This top plate of a portable console's base carries the controls and the lid's hinges. Origin: case middle; x right, y rear; mm.

1. Covers 437×304, corners cut 24×10. Rests on, and earths to, 1.9 walls set 1 inside.
2. M3 from below, hidden on top: keyboard (±135,25±63), (±55,25±63); touchpad (±45,-88±25); control board (-150,103), (-105,103), (-63,110), (-10,103), (57,103), (113,103); corner posts (±183,±144.9), (±211.4,±123); hinges (±133,136.5), (±144,136.5); earth (-160,70); clip (60,130).
3. Passes: keyboard 293.4×110.4 at (0,25), 6.35 above its flange; touchpad 77×70 at (0,-88), front edge bowed out 3; Ø19 switch (183,115); Ø3.5 buttons, pitch 14, four from (-84,128), six from (50,113); three Ø3 lamps from (-160,117), pitch 15; 20-wide hinge bands, x ±138.5; Ø4 cable (118.5,144.5) and Ø2.4 earth wire (-118.5,144.5), each in a soft Ø7 tube; Ø2.2 cover screws (±125.3,146.5).
4. A 50-wide lid hook, barb 2.3 outside the front outline, catches underneath.
5. Spills on the keyboard must stay out. 500 yearly.

The keyboard stands 6.35 mm above its flange, so a 6.35 mm plate brings the key tops level with the deck. That thickness also allows M3 threads 4.9 mm deep in flat-bottomed 5.7 mm drillings, which leave 0.65 mm closed above them: no screw shows and no water enters there. A 2.5 mm end mill finishes the drillings, as a 118° drill's point would reach 0.75 mm deeper and break through the top; a bottoming tap cuts the threads.

The plate is 6061-T6, routed and powder coated, with inside corners rounded for the cutter. A 2 mm lip rests on the walls, and the spigot below drops between them. Seats in the spigot's four long sides take conductive gaskets that touch the bare walls. These seats, the threads and a circle of 8 mm diameter round the earth screw are masked from the coating, which would insulate them.

A step 1.1 mm deep round the keyboard window takes a foam seal. The window's upper edge is bevelled towards the keys.

At the front the lip runs out 4.5 mm over a 52 mm width. The hook's barb stands at 2.3 mm, so it catches 2.2 mm.

Four pockets leave a 2.5 mm skin and save about 0.36 kg. A fifth makes room for the control board's parts, with a pad left at each of its screws.

The model, in CadQuery:

```python
"""Deck. z = 0 is its underside."""

import cadquery as cq
from math import atan2, radians, tan

WIDTH, DEPTH, CORNER_R = 437, 304, 4
CUT_X, CUT_Y = 24, 10  # the slanted corners
SHEET = 1.9
WALL_INSET = 1
DECK_T, DECK_LIP, DECK_SKIN, SPIGOT_INSET, EDGE_BREAK = 6.35, 2, 2.5, 3.4, 0.5
WALL_X, WALL_Y = WIDTH / 2 - WALL_INSET, DEPTH / 2 - WALL_INSET
M3_CORE = 2.5
DECK_TAP, DECK_DRILL = 4.9, 5.7  # blind M3
KEEPER_W, KEEPER_OUT = 52, 4.5
DECK_POCKETS = [(128, -92, 150, 84), (186, 24, 40, 124)]  # x, y, length, width; both sides
GASKETS = {"front": 370, "rear": 220, "right": 260, "left": 260}  # lengths; they join deck and walls, bare metal to bare metal
GASKET_GAP = 1
FOAM_SQUEEZED = 1.1
POST_PORTS = [(183, 144.9), (211.4, 123)]
KEYS_Y = 25
KEY_WINDOW = (294, 111)
KEY_BEVEL = 4.5
WINDOW_R = 3
KEYBOARD_SCREWS = [(x, KEYS_Y + j * 63) for x in (-135, -55, 55, 135) for j in (-1, 1)]
KEY_SEAL = 4
PAD_Y = -88
PAD_FRAME = (77, 70)
PAD_R = 5
PAD_BOW = 3
PAD_SCREWS = [(i * 45, PAD_Y + j * 25) for i in (-1, 1) for j in (-1, 1)]
POWER_AT, POWER_D = (183, 115), 19
POWER_SEAT_D, POWER_SEAT = 22.6, 0.8  # keeps the switch clear of the shut lid
LAMPS = [(-160 + 15 * k, 117) for k in range(3)]
BUTTONS = [(-84 + 14 * k, 128) for k in range(4)] + [(50 + 14 * k, 113) for k in range(6)]  # screen menu; host selection
BUTTON_HOLE, BUTTON_DISH, LAMP_HOLE = 4.2, 7, 3.4
CONTROL_OUTLINE = [(-175, 98), (135, 98), (135, 122), (-10, 122), (-10, 136), (-105, 136), (-105, 122), (-175, 122)]
CONTROL_SCREWS = [(-150, 103), (-105, 103), (-63, 110), (-10, 103), (57, 103), (113, 103)]
BOND_AT = (-160, 70)
AXIS_IN = 5.5
AXIS_Y = DEPTH / 2 - AXIS_IN
BAND_X = 138.5
BAND_W = 20
BAND_HOLES = [(-5.5, -10), (5.5, -10)]
BAND_NOTCH = 10
COVER_BOSS_X = 125.3
HARNESS_D = 4
HARNESS_AT = (118.5, 144.5)
HARNESS_W = 6.6
CLIP_AT = (60, 130)
SIDES = (1, -1)


def octagon(inset):
    """The corners of the case's plan, moved in by inset, anticlockwise from the right wall's rear end."""
    slant = atan2(CUT_Y, CUT_X)
    a = (WIDTH / 2 - inset, DEPTH / 2 - CUT_Y - inset * tan(radians(45) - slant / 2))
    b = (WIDTH / 2 - CUT_X - inset * tan(slant / 2), DEPTH / 2 - inset)
    rear = [a, b, (-b[0], b[1]), (-a[0], a[1])]
    return rear + [(-x, -y) for x, y in rear]


def plan(height, inset=0):
    return (cq.Workplane("XY").polyline(octagon(inset)).close().extrude(height)
            .edges("|Z").fillet(max(CORNER_R - inset, 1)))


def both(points):
    return [(side * x, *rest) for side in SIDES for x, *rest in points]


def rounded(length, width, radius, height):
    return (cq.Workplane("XY").box(length, width, height, centered=(True, True, False))
            .edges("|Z").fillet(radius))


def pad_opening(height, play=0):
    w, d = PAD_FRAME[0] / 2 + play, PAD_FRAME[1] / 2 + play
    return (cq.Workplane("XY").moveTo(w, -d).lineTo(w, d).lineTo(-w, d).lineTo(-w, -d)
            .threePointArc((0, -d - PAD_BOW), (w, -d)).close().extrude(height)
            .edges("|Z").fillet(PAD_R + play))


WALLS = {"front": (0, -WALL_Y), "right": (WALL_X, 0), "rear": (0, WALL_Y), "left": (-WALL_X, 0)}
DECK_THREADS = (KEYBOARD_SCREWS + PAD_SCREWS + CONTROL_SCREWS + both([(x, j * y) for x, y in POST_PORTS for j in SIDES])
                + both([(BAND_X + x, AXIS_Y + y) for x, y in BAND_HOLES]) + [BOND_AT, CLIP_AT])
COVER_SCREWS = both([(COVER_BOSS_X, AXIS_Y)])

lip = (
    plan(DECK_LIP)
    .union(rounded(KEEPER_W, 2 * KEEPER_OUT, 1.5, DECK_LIP).translate((0, -DEPTH / 2, 0)))
    .edges("|Z")
    .filter(lambda e: abs(e.Center().x) < KEEPER_W and abs(e.Center().y + DEPTH / 2) < 0.01)
    .fillet(2.5)
)

# the spigot, with a seat for each gasket
spigot = plan(DECK_T - DECK_LIP, SPIGOT_INSET)
for wall, length in GASKETS.items():
    x, y = WALLS[wall]
    seat = rounded(length + 6, 2 * (SHEET + GASKET_GAP), 2.5, DECK_T - DECK_LIP)
    if x:
        seat = seat.rotate((0, 0, 0), (0, 0, 1), 90)
    spigot = spigot.cut(seat.translate((x, y, 0)))

deck = spigot.union(lip.translate((0, 0, DECK_T - DECK_LIP)))

# the keyboard's window
key_seat = rounded(*(size + 2 * KEY_SEAL for size in KEY_WINDOW), WINDOW_R + KEY_SEAL, FOAM_SQUEEZED)
key_window = rounded(*KEY_WINDOW, WINDOW_R, DECK_T)
bevel_outline = (
    cq.Sketch()
    .rect(*(size + 2 * KEY_BEVEL for size in KEY_WINDOW))
    .vertices()
    .fillet(WINDOW_R + KEY_BEVEL)
)
key_bevel = (
    cq.Workplane("XY")
    .placeSketch(bevel_outline)
    .extrude(KEY_BEVEL * tan(radians(30)), taper=60)
    .rotate((0, 0, 0), (1, 0, 0), 180)
)
deck = (
    deck.cut(key_seat.translate((0, KEYS_Y, 0)))
    .cut(key_window.translate((0, KEYS_Y, 0)))
    .cut(key_bevel.translate((0, KEYS_Y, DECK_T)))
)

deck = deck.cut(pad_opening(DECK_T, 0.25).translate((0, PAD_Y, 0)))
deck = deck.cut(cq.Workplane("XY").pushPoints([POWER_AT]).circle(POWER_D / 2 + 0.1).extrude(DECK_T))
for x, y in both([(BAND_X, DEPTH / 2)]):
    deck = deck.cut(rounded(BAND_W + 1, 2 * BAND_NOTCH, 2.4, DECK_T).translate((x, y, 0)))
keyhole = (
    cq.Workplane("XY")
    .circle(HARNESS_W / 2)
    .extrude(DECK_T)
    .union(cq.Workplane("XY").box(HARNESS_D + 1, 10, DECK_T, centered=(True, False, False)))
)
for x, y in both([HARNESS_AT]):
    deck = deck.cut(keyhole.translate((x, y, 0)))

rim = deck.faces(">Z").val().outerWire().Edges()
deck = deck.newObject(rim).chamfer(EDGE_BREAK)

# for the control board's parts; the board bears on a pad at each screw
room = (
    cq.Workplane("XY")
    .polyline(CONTROL_OUTLINE)
    .close()
    .offset2D(1, "intersection")
    .extrude(DECK_T - DECK_SKIN)
    .cut(
        cq.Workplane("XY")
        .pushPoints([(x, y - 10) for x, y in CONTROL_SCREWS])
        .slot2D(20 + 8, 8, 90)
        .extrude(DECK_T - DECK_SKIN)
    )
    .edges("|Z")
    .filter(lambda e: all(abs(e.Center().y - y) > 0.1 for _, y in CONTROL_SCREWS))
    .fillet(2.5)
)
deck = deck.cut(room)
for x, y, length, width in both(DECK_POCKETS):
    deck = deck.cut(rounded(length, width, 10, DECK_T - DECK_SKIN).translate((x, y, 0)))

deck = deck.cut(cq.Workplane("XY").pushPoints(DECK_THREADS).circle(1.5).extrude(DECK_TAP))
deck = deck.cut(cq.Workplane("XY").pushPoints(DECK_THREADS).circle(M3_CORE / 2).extrude(DECK_DRILL))

deck = (
    deck.copyWorkplane(cq.Workplane("XY", origin=(0, 0, DECK_T)))
    .pushPoints(BUTTONS)
    .cskHole(BUTTON_HOLE, BUTTON_DISH, 120)
    .pushPoints(LAMPS)
    .hole(LAMP_HOLE)
    .pushPoints(COVER_SCREWS)
    .hole(M3_CORE)
    .pushPoints([POWER_AT])
    .hole(POWER_SEAT_D, POWER_SEAT)
)

result = deck
```
